Design the rear half of a tilting camera housing for a small drone. Datum: the tilt axis (x), y rearward, z up, origin at the middle of the housing.

The front half ends on the plane y = 0 with a 17.4 mm square outline, its corners cut by 3.2 mm. It has two sockets, 1.45 mm wide and 3 mm deep, at z ±6.7, and carries the whole left trunnion, 4 mm in diameter. The right trunnion is shared: half belongs to this part. It is 4.8 mm across, runs to x -11.9 and turns in a cheek at x -9.5. The camera's flex, a 0.8 mm bundle, passes behind the module at z = 0 and leaves through it.

The camera module's back lies at y -1.8 and needs holding forward. A gear case comes within 10.9 mm of the tilt axis. A nose blow puts 10 N on each trunnion. The joint is permanent. 200,000 a year.

The housing splits on the tilt axis, so the flex can be laid into an open half trunnion; a one-piece tube would have to be threaded. This half is ABS, moulded with 1 mm walls and cemented to the front.

Two pegs of 1.4 mm, 2.5 mm long, enter the sockets and line up the trunnion halves while the cement sets. They stand on columns of the same 1.4 mm, which the draft widens to 1.5 mm at the foot, and a 0.8 mm rib ties each column to the wall. With a 1 mm shoulder round the pegs, the columns would be 3.4 mm thick, over three times the wall, and would leave sink marks on the housing's top and bottom and slow the cooling. The bore through the trunnion is 2.8 mm, ample for a 0.8 mm bundle that has to twist.

Two posts, 1.8 mm thick, reach forward to y -1.8 and back the camera module. They stand at z ±2.7, which leaves about 3.5 mm between them for the flex.

The shell is 7.2 mm deep with bevelled rear edges. Its farthest point is 10.4 mm from the axis, so it clears the gear case by 0.5 mm. A 4.1 mm notch fits round the left trunnion.

CAD program (build123d, mm):

```python
"""Camera back."""

import math
from build123d import *

WALL = 1
DRAFT = 0.6
ON_BASE = (Align.CENTER, Align.CENTER, Align.MIN)
CHEEK_IN = 9.5
CAM_HALF = 8.7
CAM_CORNER = 3.2
CAM_BACK = 7.2
SENSOR_Y = (-4.6, -1.8)
SENSOR_POST_Z = 2.7
PEG_Z = 6.7
PEG_D = 1.4
PEG_RIB = 0.8  # ties a peg's column to the wall
TRUNNION_D, HOLLOW_TRUNNION_D, FLEX_BORE, TRUNNION_END, COLLAR_D = 4, 4.8, 2.8, 11.9, 6


def row(count, pitch):
    return [(k - (count - 1) / 2) * pitch for k in range(count)]


def both_sides(points):
    return [*points, *[(-p[0], *p[1:]) for p in reversed(points) if p[0]]]


def outline(plane, points):
    """A face through points; a third number rounds that corner."""
    with BuildSketch(plane) as sketch:
        with BuildLine():
            Polyline(*[p[:2] for p in points], close=True)
        make_face()
        for p in points:
            if len(p) > 2 and p[2] > 0:
                fillet(sketch.vertices().sort_by_distance(p[:2])[0], p[2])
    return sketch.sketch


def block(x, y, z, mode=Mode.ADD):
    with Locations((sum(x) / 2, sum(y) / 2, sum(z) / 2)):
        return Box(abs(x[1] - x[0]), abs(y[1] - y[0]), abs(z[1] - z[0]), mode=mode)


def posts(places, d, span, mode=Mode.ADD, draft=0.0, plane=Plane.XY):
    """Round bosses or holes of diameter d at span[0], which widen by the draft toward span[1]."""
    length = abs(span[1] - span[0])
    ends = (d / 2, d / 2 + length * math.tan(math.radians(draft)))[::1 if span[1] > span[0] else -1]
    with Locations(*[plane.location * Location((*p[:2], min(span))) for p in places]):
        return Cone(*ends, length, align=ON_BASE, mode=mode) if draft else Cylinder(d / 2, length, align=ON_BASE, mode=mode)


def octagon(ahead, half):
    cut = CAM_CORNER * half / CAM_HALF
    return outline(Plane.XZ.offset(ahead), both_sides([(half - cut, half), (half, half - cut), (half, cut - half), (half - cut, -half)]))


def cup(way, depth, inset):
    """One half of the faceted housing; way is 1 for the front, -1 for the back."""
    rows = [(-inset, CAM_HALF), (5.8 - 0.4 * inset, CAM_HALF - 0.1), (depth - inset, CAM_HALF - 0.1 - (depth - 5.8 - 0.6 * inset) * 0.8)]
    return Solid.make_loft([octagon(way * ahead, half - 1.05 * inset).wire() for ahead, half in rows], ruled=True)


def hollow_trunnion(way):
    """Half of the right trunnion, through which the flex leaves"""
    with BuildPart() as half:
        posts([(0, 0)], HOLLOW_TRUNNION_D, (-TRUNNION_END, -CAM_HALF + 0.5), plane=Plane.YZ)
        posts([(0, 0)], COLLAR_D, (-CHEEK_IN + 0.02, -CAM_HALF + 0.5), plane=Plane.YZ)
        block((-20, 0), (0, way * 5), (-5, 5), Mode.SUBTRACT)
    return half.part


PEGS = [(0, PEG_Z), (0, -PEG_Z)]

with BuildPart() as back:
    add(cup(-1, CAM_BACK, 0))
    add(cup(-1, CAM_BACK, WALL), mode=Mode.SUBTRACT)
    # Pegs, the posts behind the camera module, half of the right trunnion and the notch for the left one
    with BuildPart():
        posts(PEGS, PEG_D, (0, -CAM_BACK), draft=DRAFT, plane=Plane.XZ)  # columns no thicker than the pegs, against sink marks
        tip, foot = PEG_RIB / 2, PEG_RIB / 2 + CAM_BACK * math.tan(math.radians(DRAFT))
        for z in (PEG_Z, -CAM_HALF):  # the ribs, above and below
            extrude(outline(Plane.XY.offset(z), both_sides([(tip, 0), (foot, CAM_BACK)])), CAM_HALF - PEG_Z, dir=(0, 0, 1))
        add(cup(-1, CAM_BACK, WALL / 2), mode=Mode.INTERSECT)
    posts(PEGS, PEG_D, (0, 2.5), plane=Plane.XZ)
    posts([(0, z) for z in row(2, 2 * SENSOR_POST_Z)], 1.8, (-SENSOR_Y[1], -CAM_BACK + 0.5), draft=DRAFT, plane=Plane.XZ)
    add(hollow_trunnion(-1))
    posts([(0, 0)], FLEX_BORE, (-20, -6), Mode.SUBTRACT, plane=Plane.YZ)
    posts([(0, 0)], TRUNNION_D + 0.1, (6, 20), Mode.SUBTRACT, plane=Plane.YZ)

result = back.part
```
